Bottom tray of a small desk robot; 30 a year, dry indoor use. Datum: middle of the plan, z from the desk, y to the back.

- Shell above: 80 x 56 outside, 76 x 52 inside, lower edge at z 19. Its pilots for 2.5 x 12 screws, entering 8, are at (±25, -23.2) and (±34.5, 12.5), in bosses 5.2 wide that run out into its front and side walls. The bosses and two rails, at x ±(33 to 38), y -16 to -14.4, reach down to z 19.
- Two arm-drive carriers: feet 7 x 16.5, centred at (±34, -5.5), undersides at z 17. Each takes two such screws at x ±34.5, y -1 and -10.
- Display retainer: stands at z 19 on x ±(29.3 to 37.3), y -19 to -16.
- Circuit board: 60 x 44.5 x 1.6, y -19 to 25.5, underside at z 12; 2 x 6 screws at (±26.5, -16) and (±26.5, 22).
- Rear access: USB-C at x -17.5, z 15.2, plug grip 12.35 x 6.5; switch lever sweeping x 15 to 19 at z 15.8; pin-pressed button at x -8, z 14.3.
- Four rubber feet, 8 x 2.2.
- Loads: 15 N down anywhere on the flat of the roof; 30 N sideways through a carrier, from an arm's tip at z 10; 0.18 N m about x through each carrier, from an arm held against its drive.

Thirty trays a year with this many posts suit filament printing in PLA, floor down. Walls are 2 mm and the floor 3 mm.

A 1.2 mm lip, 3 high, enters the shell with 0.2 mm of play. The wall thickens inward at 30° from upright to carry it, so it prints without support. The lip is left out at the back, where the board drops in.

On each side a shelf, built up from the floor, takes the retainer, the rear case screw and the carrier. The carrier stands in a 2 mm deep pocket, which is open inward, so its two screws take the arm's push that way. All eight 2.5 x 12 screws enter from below through counterbores that leave 4 mm under the head, which gives the 8 mm of thread. Small bridging steps close each counterbore.

The plug and lever notches are open to the rim, so the board can be lowered with its sockets fitted; the shell closes them. The foot recesses lie in the corners, 33.5 and 21.5 from the middle, to keep a pat on the roof from tipping the robot.

The model, in build123d:

```python
"""Base."""

from build123d import *

WIDTH = 80
DEPTH = 56
SEAM, UNDERSIDE = 19, 1  # heights above the desk
WALL, FLOOR = 2, 3
CORNER = 2.4
BOTTOM_EDGE, SEAM_EDGE = 1.4, 0.2
ROOM_X = WIDTH / 2 - WALL
ROOM_Y = DEPTH / 2 - WALL
FLOOR_TOP = UNDERSIDE + FLOOR
PLAY, BOARD_PLAY, LEAD_IN = 0.2, 0.5, 0.5  # a side round printed pieces, a side round the board, the plug's grip and the lever, chamfer at a mouth
RIB = 1.6
BRIDGE = 0.4
LIP_T, LIP_H = 1.2, 3
CASE_FRONT_X, CASE_FRONT_Y, CASE_X, CASE_REAR_Y = 25, -23.2, 34.5, 12.5  # two screws in the front wall, two in the side walls
CASE_SCREWS = [(side * x, y) for x, y in ((CASE_FRONT_X, CASE_FRONT_Y), (CASE_X, CASE_REAR_Y)) for side in (1, -1)]
CASE_HOLE = 2.8
CASE_BORE = 5.4
CASE_GRIP = 4
POST_W = 7.4
SMALL_PILOT = 1.6
BOARD_SCREW_L = 6
FOOT_D, FOOT_H, FOOT_X, FOOT_Y = 8, 2.2, 33.5, 21.5  # in the corners, so that a pat on the roof falls between them
LENS_T = 1
GASKET_T = 3
GASKET_SQUEEZE = 1
GLASS_T = 2.4
LCD_BOARD_T = 1.6
LENS_Y = -ROOM_Y
GLASS_Y = LENS_Y + LENS_T + GASKET_T - GASKET_SQUEEZE
RETAINER_Y = GLASS_Y + GLASS_T + LCD_BOARD_T
SHOULDER_Y = -5.5
CARRIER_X = ROOM_X - 0.5
CARRIER_W = 16.5
CARRIER_SUNK = 2
CARRIER_PITCH = 9
CARRIER_FOOT = SEAM - CARRIER_SUNK
CARRIER_SCREWS = [(side * CASE_X, SHOULDER_Y + end * CARRIER_PITCH / 2) for side in (1, -1) for end in (1, -1)]
BOARD_REAR = ROOM_Y - BOARD_PLAY
BOARD_T = 1.6
BOARD_Z = 12
BOARD_SCREWS = [(side * 26.5, y) for y in (-16, 22) for side in (1, -1)]
BOARD_POST = 5.6
BOARD_REST_X = 5
BOARD_TOP = BOARD_Z + BOARD_T
USB_AT = (-17.5, 22.8)
USB_H = 3.2
USB_GRIP_W, USB_GRIP_H = 12.35, 6.5  # the largest grip of a USB Type-C plug
SWITCH_AT = (17, 23.1)
SWITCH_H = 4.4
LEVER_W = 2
LEVER_H = 1.5
LEVER_TRAVEL = 2
BOOT_AT, BOOT_UP, BOOT_HOLE = (-8, 23.3), 0.7, 2  # the boot button, pressed with a pin through the back wall
ON_FLOOR = (Align.CENTER, Align.CENTER, Align.MIN)
HANGING = (Align.CENTER, Align.CENTER, Align.MAX)


def block(xs, ys, zs, mode=Mode.ADD):
    """A box between two limits on each axis, as a feature of the piece being built."""
    with Locations(tuple(sum(span) / 2 for span in (xs, ys, zs))):
        Box(*(abs(b - a) for a, b in (xs, ys, zs)), mode=mode)


def outline(grow):
    """The room's plan, grown or shrunk all round."""
    with BuildSketch() as plan:
        Rectangle(2 * ROOM_X, 2 * ROOM_Y)
        chamfer(plan.vertices(), CORNER)
        if grow:
            offset(amount=grow, kind=Kind.ARC)
    return plan.sketch


ledge, shelf_x, shelf_ys = PLAY + LIP_T, CASE_X - POST_W / 2, (RETAINER_Y - 1, CASE_REAR_Y + POST_W / 2)
with BuildPart() as base:
    with BuildSketch(Plane.XY.offset(UNDERSIDE)):
        add(outline(WALL))
    extrude(amount=SEAM - UNDERSIDE)
    chamfer(base.edges().group_by(Axis.Z)[0], BOTTOM_EDGE)
    fillet(base.edges().group_by(Axis.Z)[2], WALL)
    chamfer(base.edges().group_by(Axis.Z)[-1], SEAM_EDGE)

    # lip that enters the shell, left out at the shelves and at the front bosses
    with BuildSketch(Plane.XY.offset(SEAM)):
        add(outline(-PLAY))
    extrude(amount=LIP_H)
    chamfer(base.edges().group_by(Axis.Z)[-1], LEAD_IN)
    posts = [(side * CASE_FRONT_X - POST_W / 2, side * CASE_FRONT_X + POST_W / 2) for side in (1, -1)]
    for side, xs in zip((1, -1), posts):
        block((side * shelf_x, side * WIDTH / 2), shelf_ys, (SEAM, SEAM + LIP_H), Mode.SUBTRACT)
        block(xs, (-DEPTH / 2, CASE_FRONT_Y), (SEAM, SEAM + LIP_H), Mode.SUBTRACT)

    # the room, which narrows to carry the lip, except at the back, where the board drops in
    slope_z = SEAM - 2 * ledge
    with BuildSketch(Plane.XY.offset(FLOOR_TOP)):
        add(outline(0))
    extrude(amount=slope_z - FLOOR_TOP, mode=Mode.SUBTRACT)
    with BuildSketch(Plane.XY.offset(slope_z)):
        add(outline(0))
    extrude(amount=2 * ledge, taper=30, mode=Mode.SUBTRACT)
    with BuildSketch(Plane.XY.offset(slope_z)):
        add(outline(-ledge))
    extrude(amount=2 * ledge + LIP_H, mode=Mode.SUBTRACT)
    block((-shelf_x, shelf_x), (0, ROOM_Y), (FLOOR_TOP, SEAM + LIP_H), Mode.SUBTRACT)

    # front posts, and a shelf a side for retainer, carrier and rear screw, with the pocket that places the carrier
    for side, xs in zip((1, -1), posts):
        block(xs, (-ROOM_Y, CASE_FRONT_Y + POST_W / 2), (FLOOR_TOP, SEAM))
        block((side * shelf_x, side * ROOM_X), shelf_ys, (FLOOR_TOP, SEAM))
        pocket = CARRIER_W / 2 + PLAY
        block((side * shelf_x, side * (CARRIER_X + PLAY)), (SHOULDER_Y - pocket, SHOULDER_Y + pocket), (CARRIER_FOOT, SEAM), Mode.SUBTRACT)
    for screws, top in ((CASE_SCREWS, SEAM), (CARRIER_SCREWS, CARRIER_FOOT)):
        with Locations(*[Location((x, y, UNDERSIDE), (180, 0, 0)) for x, y in screws]):
            CounterBoreHole(CASE_HOLE / 2, CASE_BORE / 2, top - CASE_GRIP - UNDERSIDE)
        with Locations(*[(x, y, top - CASE_GRIP) for x, y in screws]):  # two steps that bridge each counterbore
            Box(CASE_HOLE, 0.85 * CASE_BORE, BRIDGE, align=ON_FLOOR, mode=Mode.SUBTRACT)
            Box(CASE_HOLE, CASE_HOLE, 2 * BRIDGE, align=ON_FLOOR, mode=Mode.SUBTRACT)

    # posts of the main board, and a rest under its rear edge
    with Locations(*[(x, y, BOARD_Z) for x, y in BOARD_SCREWS]):
        Cylinder(BOARD_POST / 2, BOARD_Z - FLOOR_TOP, align=HANGING)
        CounterSinkHole(SMALL_PILOT / 2, SMALL_PILOT / 2 + 0.2, BOARD_SCREW_L - BOARD_T + LEAD_IN, 90)
    block((BOARD_REST_X - RIB / 2, BOARD_REST_X + RIB / 2), (BOARD_REAR - 3, ROOM_Y), (FLOOR_TOP, BOARD_Z))

    # notches, open to the rim, for the USB Type-C plug's grip and the switch's lever; pinhole for the boot button
    with BuildSketch(Plane((0, DEPTH / 2, BOARD_TOP), x_dir=(1, 0, 0), z_dir=(0, -1, 0))):
        for x, wide, low, r in ((USB_AT[0], USB_GRIP_W, (USB_H - USB_GRIP_H) / 2, 2), (SWITCH_AT[0], LEVER_W + LEVER_TRAVEL, (SWITCH_H - LEVER_H) / 2, 0.5)):
            with Locations((x, low - BOARD_PLAY)):
                RectangleRounded(wide + 2 * BOARD_PLAY, SEAM, r, align=(Align.CENTER, Align.MIN))
        with Locations((BOOT_AT[0], BOOT_UP)):
            Circle(BOOT_HOLE / 2)
    extrude(amount=WALL, mode=Mode.SUBTRACT)

    # recesses for the feet
    with Locations(Plane.XY.offset(FOOT_H)):
        with GridLocations(2 * FOOT_X, 2 * FOOT_Y, 2, 2):
            Cylinder(FOOT_D / 2 + PLAY, FOOT_H, align=HANGING, mode=Mode.SUBTRACT)

result = base.part
```
